Four copper connection rings, each 1.2 mm thick and 5 mm high, must be held apart behind a motor's winding at radii of 57, 61, 65 and 73 mm. The part rests on a round insulating wall, 150.6 mm outside at its top, and must centre on it. Twenty-four coil ends of 1.25 mm wire rise at radius 51.5 mm, 5 degrees to each side of twelve teeth spaced 30 degrees apart, the first at 0 degrees; a sensor pair rises at radius 46 mm, at 120 degrees, into a 6 × 8 mm socket that is glued to the part right over it. A fixed 70 mm sleeve round the shaft reaches into the middle, and loose 4.4 mm power leads behind must not get through to the rotor. The power plug, at 255 degrees, has a 2.3 × 4.3 mm keyway at radius 69 mm. Rings carry 200 V; the winding trips at 120 °C. Surrounding room is 157 mm in diameter. Make 2,000 a year.

The part has to insulate, stay stiff at 120 °C and resist fire, so it is moulded in glass-filled PBT of V0 grade. Ribs, floor, skirt and key come out of one tool that opens along the axis.

Six round ribs, 6 mm high, form the grooves. Each groove is 1.6 mm wide at its floor for the 1.2 mm strip. Neighbouring rings at 4 mm pitch have 2.8 mm between their copper faces, with a rib in between.

The 2.5 mm floor closes the space down to a 73 mm bore. That leaves 1.5 mm round the sleeve, too little for a power lead to slip through. Wires come up through 3 mm holes, and the sensor pair through a 5 mm one, which its socket covers, so that no power lead finds it open.

A skirt 3 mm deep drops over the insulating wall and centres the part. It is 151.4 mm inside, which leaves 0.7 to 0.8 mm of play on the diameter. A skirt of 150.8 mm would leave only 0.1 to 0.2 mm; two glass-filled mouldings of this size vary by more, so some pairs would jam. The part sits within about 0.4 mm of centre at nominal size, and the wires have 0.9 mm to spare all round in their holes. A 2 × 4 mm peg stands 8 mm above the ribs and lets the power plug on one way only.

The part in CadQuery (millimetres):

```python
"""Ring carrier. Keeps the four rings apart, and its floor shuts the leads off from the rotor; its skirt centres it on the rear insulator."""

import math
import cadquery as cq

DRAFT = 1
MOULD_R = 0.6
LEAD_IN = 0.5
SENSOR_ANGLE = 120
SLOTS = 12
INSULATOR_D = 154
OUTER_GUARD = (146, 151, 16)
GUARD_DRAFT = 0.75
RING_RADII = {"U": 57, "Star": 61, "V": 65, "W": 73}
FORK_ANGLE = 5
BLADE_ANGLE = 255
CARRIER_FLOOR = 2.5
CARRIER_RIB = 2.4
CARRIER_RIB_H = 6
CARRIER_SKIRT = 3
SKIRT_PLAY = 0.74  # on the diameter, at the skirt's mouth; two glass-filled mouldings vary by some tenths
CARRIER_BORE, RIB_PITCH, COIL_LEAD_R, COIL_LEAD_HOLE, SENSOR_HOLE, SENSOR_SOCKET_R = 73, 4, 51.5, 3, 5, 46
PEG = (2, 4, 8)
PEG_R = 69


def tan(degrees):
    return math.tan(math.radians(degrees))


def polar(radius, degrees):
    return radius * math.cos(math.radians(degrees)), radius * math.sin(math.radians(degrees))


def half_section(*points):
    """A turned outline from (diameter, z)."""
    return cq.Workplane("XZ").polyline([(d / 2, z) for d, z in points]).close()


ribs = range(2 * RING_RADII["U"] - RIB_PITCH, 2 * (RING_RADII["W"] + RIB_PITCH), 2 * RIB_PITCH)
top, lean = CARRIER_FLOOR + CARRIER_RIB_H, 2 * CARRIER_RIB_H * tan(DRAFT)
skirt = OUTER_GUARD[1] - 2 * (OUTER_GUARD[2] - CARRIER_SKIRT) * tan(GUARD_DRAFT) + SKIRT_PLAY

carrier = half_section(
    (CARRIER_BORE, 0), (skirt, 0), (skirt, -CARRIER_SKIRT), (INSULATOR_D, -CARRIER_SKIRT),
    (INSULATOR_D, CARRIER_FLOOR - 1), (ribs[-1] + CARRIER_RIB, CARRIER_FLOOR),
    (CARRIER_BORE + 2 * LEAD_IN, CARRIER_FLOOR),
).revolve(360, (0, 0, 0), (0, 1, 0))
for d in ribs:
    rib = half_section(
        (d - CARRIER_RIB, CARRIER_FLOOR), (d + CARRIER_RIB, CARRIER_FLOOR),
        (d + CARRIER_RIB - lean, top), (d - CARRIER_RIB + lean, top),
    ).revolve(360, (0, 0, 0), (0, 1, 0))
    carrier = carrier.union(rib)

roots = (
    carrier.edges("%CIRCLE")
    .filter(lambda e: abs(e.Center().z - CARRIER_FLOOR) < 0.1)
    .sort(lambda e: e.Length())
)
carrier = roots[1].fillet(MOULD_R)

peg = (
    cq.Workplane("XY", origin=(0, 0, CARRIER_FLOOR))
    .transformed(rotate=(0, 0, BLADE_ANGLE))
    .center(PEG_R, 0)
    .rect(*PEG[:2])
    .extrude(CARRIER_RIB_H + PEG[2], taper=DRAFT / 2)
)
carrier = carrier.union(peg)

# The coil ends and the thermistor's leads come up through the floor
for side in (-1, 1):
    carrier = carrier.cut(
        cq.Workplane("XY")
        .polarArray(COIL_LEAD_R, side * FORK_ANGLE, 360, SLOTS)
        .circle(COIL_LEAD_HOLE / 2)
        .extrude(CARRIER_FLOOR)
    )
carrier = carrier.cut(
    cq.Workplane("XY")
    .pushPoints([polar(SENSOR_SOCKET_R, SENSOR_ANGLE)])
    .circle(SENSOR_HOLE / 2)
    .extrude(CARRIER_FLOOR)
)

result = carrier
```
